Background: the screw that holds a mower's drive wheel sits in an open well and needs a cover that comes off for service.

Requirements, with z = 0 at the wheel's outer face:
- The well is 35 mm across, with its floor at -11.5 and a web 3 mm thick.
- Two opposite windows in the web run from radius 12.8 to 16 and are 8.6 mm wide.
- The screw head reaches up to z -6.8, within a radius of 5 mm.
- A slot in the wheel's face, 6 mm wide and 1 mm deep, runs into the well from a 13 mm deep pocket between two spokes, whose edge is at radius 22.7 mm, in line with one window.
- It must go on by hand, stay on through knocks and vibration, and come off with a screwdriver, undamaged.
- Stand out no more than 3 mm, as this is the mower's widest point.
- Full sun, mud. 60,000 a year.

Push on, prise off, no extra parts: that means moulded snap hooks. ASA keeps its colour in the sun and is springy enough for them.

The disc is 40 mm across, so it covers the well's edge and the inner end of the slot. It stands 2.5 mm out. Two hooks, 8 mm wide, reach through the windows. Each carries a 0.8 mm barb that overlaps the window's edge by 0.7 mm.

To pass, a hook about 2.3 mm thick bends 0.7 mm over 15 mm: 1.5 × 2.3 × 0.7 / 15² = 1.1% strain, which ASA stands for occasional use. Sharp roots would about double the strain there and could crack, so the hooks' roots are rounded by 0.6 mm on the inner and outer faces; that leaves about 1.4 × 1.1 = 1.5%. The barbs' backs slope by 30°, so a screwdriver in the slot draws them in instead of shearing them. In the mould two slides form the barbs.

The part in CadQuery (millimetres):

```python
"""Hub cap."""

import math
import cadquery as cq

WALL = 3
CAP_D, WELL_R, WEB_Z = 40, 17.5, -11.5
HOOK_R = 13.9
HOOK_W = 8
HOOK_T = 2
BARB = 0.8
ROOT = 0.6  # radius at the hooks' roots, inside and outside


def slope(degrees):
    return math.tan(math.radians(degrees))


r, under_web = CAP_D / 2, WEB_Z - WALL
cap = (
    cq.Workplane("XZ")
    .polyline([(0, -0.4), (WELL_R - 0.4, -0.4), (WELL_R - 0.4, 0), (r, 0), (r - 0.1, 1.4), (r - 1.2, 2.5), (r - 5, 2.5), (r - 5.8, 1.6), (0, 1.6)])
    .close()
    .revolve(360, (0, 0, 0), (0, 1, 0))
)

inner, outer, root, foot = HOOK_R - 0.3, HOOK_R + HOOK_T, -0.4, ROOT + 0.05  # the foot above the root lies within the disc
hook = [
    (inner - foot, 0), (inner - foot, root), (inner, root),
    (HOOK_R, under_web - 4), (outer - 0.5, under_web - 4), (outer + BARB, under_web - 0.9),
    (outer + BARB, under_web - BARB * slope(30)), (outer, under_web),
    (outer, root), (outer + foot, root), (outer + foot, 0),
]
leg = (
    cq.Workplane("XZ", origin=(0, HOOK_W, 0))
    .polyline(hook)
    .close()
    .extrude(2 * HOOK_W)
    .edges(cq.selectors.BoxSelector((inner - 0.1, -1, root - 0.1), (outer + 0.1, 1, root + 0.1)))
    .fillet(ROOT)
)

# the hooks' sides narrow toward their tips
tip = HOOK_W / 2 - 20 * slope(1)
sides = (
    cq.Workplane("YZ")
    .polyline([(-HOOK_W / 2, 0), (-tip, -20), (tip, -20), (HOOK_W / 2, 0)])
    .close()
    .extrude(30)
)
leg = leg.intersect(sides)

# snap hooks whose backs slope, so that the cap can be prised off
for angle in (0, 180):
    cap = cap.union(leg.rotate((0, 0, 0), (0, 0, 1), angle))

result = cap
```
